- Opens and shuts a small vacuum valve by hand, in two to five turns, and stays where it is set.
- Datum: the valve's centre, x along the stem, in the shut position.
- Seat: the edge of a 4 mm hole at x = -3.8, in a 6 mm chamber.
- Body thread: M7 x 1 from x = 3 to 15. Smooth bore: 8.2 mm from x = 15 to 24, then widening to x = 26.
- Retaining nut: inner face at x = 26, with a 6.3 mm hole. It must stop the stem when open.
- O-ring: 5 mm inside, 2 mm cord.
- Knob: 6.1 mm bore with flats 4.6 mm apart from x = 32 to 40.5. It is brittle and must not be clamped. An M4 nut and 0.8 mm washer keep it on.
- Load: 1.5 N m at either stop.
- Resin vapour, 10 to 40 °C.
- 600 needed a year.

Cone, thread and seal groove must share one axis, so I turn them in one chucking. Stainless 303 machines well and resists the vapour.

A 60° cone, from 2 to 5 mm across, closes on the 4 mm edge. Behind the thread comes a piston of 8.1 mm with the O-ring groove, 5 mm across and 2.5 mm wide. The cord is squeezed to 1.6 mm, which seals, and its drag helps the thread hold the setting.

The piston ends at x = 22, so it meets the nut after 4 mm, or four turns. The O-ring is then still in the smooth bore. A 6 mm shank passes through the nut. It has flats 4.5 mm apart for the knob, and a shoulder at x = 40.7, just 0.2 mm beyond the knob. The washer is clamped on that shoulder and not on the knob.

In the groove, 1.5 N m gives 61 MPa of shear plus 55 MPa of thrust.

The model, in OpenSCAD:

```openscad
// Valve stem, drawn upright and shut: z here is x along the stem, from the valve's centre.

$fn = 96;
eps = 0.01;

BONNET_END = 26;
PASSAGE_D = 4;
SEAT_X = -3.8;
PITCH = 1;  // of stem and body threads
TURNS = 4;  // shut to open
STEM_M = 7;
STEM_THREAD = 8.5;
STEM_RELIEF = 1.5;
NOSE_D = 5;
TIP_D = 2;
CONE_ANGLE = 30;
PISTON_D = 8.1;
PISTON_L = 6;
PACKING_D = 5;
PACKING_W = 2.5;
SHOULDER_X = BONNET_END - TURNS * PITCH;  // opened, this shoulder of the stem meets the retaining nut
TIP_X = SEAT_X - (PASSAGE_D - TIP_D) / 2 / tan(CONE_ANGLE);
PISTON_X = SHOULDER_X - PISTON_L;
PACKING_X = PISTON_X + PACKING_W;
THREAD_X = PISTON_X - STEM_RELIEF - STEM_THREAD;
STEM_D = 6;
STEM_FLATS = 4.5;
STUD_M = 4;
STUD_PITCH = 0.7;
STUD_RELIEF = 1;
KNOB_X = 39;
HUB_BACK = 7;
KNOB_WEB = 3;
STUD_X = KNOB_X + KNOB_WEB / 2 + 0.2;  // the nut clamps its washer on this shoulder and spares the brittle knob
STEM_END = STUD_X + 7;

// Diameter of a male thread's relief, to a tenth.
function relief_d(d, pitch) = round(10 * (d - 1.4 * pitch)) / 10;

// Half the section of a round piece, from (radius, z) corners.
module solid_section(outline) {
    polygon(concat(
        [[0, outline[0][1]]],
        outline,
        [[0, outline[len(outline) - 1][1]]]
    ));
}

STEM_NOSE = [
    [TIP_D / 2, TIP_X],
    [NOSE_D / 2, TIP_X + (NOSE_D - TIP_D) / 2 / tan(CONE_ANGLE)],
    [NOSE_D / 2, THREAD_X],
    [STEM_M / 2, THREAD_X + 1],
    // thread relief
    [STEM_M / 2, PISTON_X - STEM_RELIEF],
    [relief_d(STEM_M, PITCH) / 2, PISTON_X - STEM_RELIEF],
    [relief_d(STEM_M, PITCH) / 2, PISTON_X],
    [PISTON_D / 2, PISTON_X]
];

PACKING_GROOVE = [
    [PISTON_D / 2, PACKING_X - PACKING_W / 2],
    [PACKING_D / 2, PACKING_X - PACKING_W / 2],
    [PACKING_D / 2, PACKING_X + PACKING_W / 2],
    [PISTON_D / 2, PACKING_X + PACKING_W / 2]
];

STEM_SHANK = [
    [PISTON_D / 2, SHOULDER_X],
    [STEM_D / 2, SHOULDER_X],
    [STEM_D / 2, STUD_X - 0.2],
    [STEM_D / 2 - 0.2, STUD_X],
    // stud thread relief
    [relief_d(STUD_M, STUD_PITCH) / 2, STUD_X],
    [relief_d(STUD_M, STUD_PITCH) / 2, STUD_X + STUD_RELIEF],
    [STUD_M / 2, STUD_X + STUD_RELIEF],
    [STUD_M / 2, STEM_END - 0.5],
    [STUD_M / 2 - 0.5, STEM_END]
];

module stem() {
    difference() {
        rotate_extrude()
            solid_section(concat(STEM_NOSE, PACKING_GROOVE, STEM_SHANK));

        // flats that the knob drives
        for (side = [0, 1])
            mirror([0, side, 0])
                translate([-STEM_D, STEM_FLATS / 2, KNOB_X - HUB_BACK])
                    cube([2 * STEM_D, STEM_D, STEM_END - KNOB_X + HUB_BACK + eps]);
    }
}

stem();
```
